- The left outer wall of a driverless stacker's body. It carries the charging contacts and a stop button.
- Positions are y from the vehicle's nose and z from the floor.
- Below: a 5 mm skirt, top edge z = 245, rear end y = 439, outer faces flush.
- In front: a plastic corner panel ending at y = 190. Its tail runs back above the wall, lower edge rising at 45° along z = y + 1,096.
- Top: a cover plate between the walls, upper face z = 1,335.
- Stop button: standard 22 mm operator at (271, 1,259).
- Charging block, 10 mm thick, centred at (297, 498). Its M5 × 10 screws sit at y = 239 and 355 and project 5 mm. Two live M8 studs come through at y = 282, z = 472 and 524, with 16 mm washers behind the block.
- A dock's sprung contacts press on the block.
- Indoors, 24 V, 300 a year.

Everything on this wall lies in one plane, so it is a flat laser-cut plate with no folds. I take 5 mm S235 because it then meets the skirt at equal thickness, for a flush seam, and gives the M5 block screws exactly their 5 mm of thread without nuts.

The front edge stands at y = 191 and the sloping edge follows the corner panel's tail, both with a 1 mm gap. The top ends at 1,335, level with the cover plate. At the rear the wall is 408 mm from the nose, and below z = 386 it slopes out to 439 to meet the skirt's end.

The studs are live, so each passes a 28 mm hole. That leaves 6 mm of air all round its 16 mm washer, and the plastic block alone locates it. The stop button gets a 22.3 mm hole. Powder coat follows once the wall is welded in.

The model, in CadQuery:

```python
"""Left side wall, drawn lying flat: x is the vehicle's y, y is its z, and the outer face lies on z = 0."""

import math
import cadquery as cq

PANEL_HOLE = 22.3  # IEC 60947-5-1 operators
WALL_T = 5
SKIRT_TOP = 245
WALL_TOP = 1335
WALL_FRONT, WALL_REAR, SKIRT_REAR, WALL_STEP = 191, 408, 439, (343, 386)
COVER_T = 4
DECK_Y = 106
DECK_Z = 1233
DECK_SLOPE = 45
SIDE_STOP_AT = (271, 1259)
CHARGE_AT = (297, 498)
CONTACT_PITCH = 52
CONTACT_STUD = -15
CHARGE_SCREWS = [(-58, 0), (58, 0)]


def shifted(spots, by):
    return [(x + by[0], y + by[1]) for x, y in spots]


def under_deck(y, gap=0):
    """Height at y of a line that runs a gap below the sloping control deck, which lies above the corner panel's tail.
    The gap is square to the slope; the tail's lower edge has one of 18 mm."""
    slope = math.radians(DECK_SLOPE)
    return DECK_Z + (y - DECK_Y) * math.tan(slope) - (COVER_T + gap) / math.cos(slope)


def side_wall():
    crest = WALL_FRONT + WALL_TOP - under_deck(WALL_FRONT, 19)
    return (
        cq.Workplane("XY")
        .polyline([(WALL_FRONT, SKIRT_TOP), (SKIRT_REAR, SKIRT_TOP), (SKIRT_REAR, WALL_STEP[0]),
                   (WALL_REAR, WALL_STEP[1]), (WALL_REAR, WALL_TOP), (crest, WALL_TOP),
                   (WALL_FRONT, under_deck(WALL_FRONT, 19))])
        .close()
        .pushPoints([SIDE_STOP_AT])
        .circle(PANEL_HOLE / 2)
        .extrude(WALL_T)
    )


CONTACTS_AT = [(0, CONTACT_PITCH / 2), (0, -CONTACT_PITCH / 2)]
CONTACT_STUDS = shifted(CONTACTS_AT, (CONTACT_STUD, 0))

contact_holes = cq.Workplane("XY").pushPoints(shifted(CONTACT_STUDS, CHARGE_AT)).circle(28 / 2).extrude(WALL_T)
screw_holes = cq.Workplane("XY").pushPoints(shifted(CHARGE_SCREWS, CHARGE_AT)).circle(5 / 2).extrude(WALL_T)

result = side_wall().cut(contact_holes).cut(screw_holes)
```
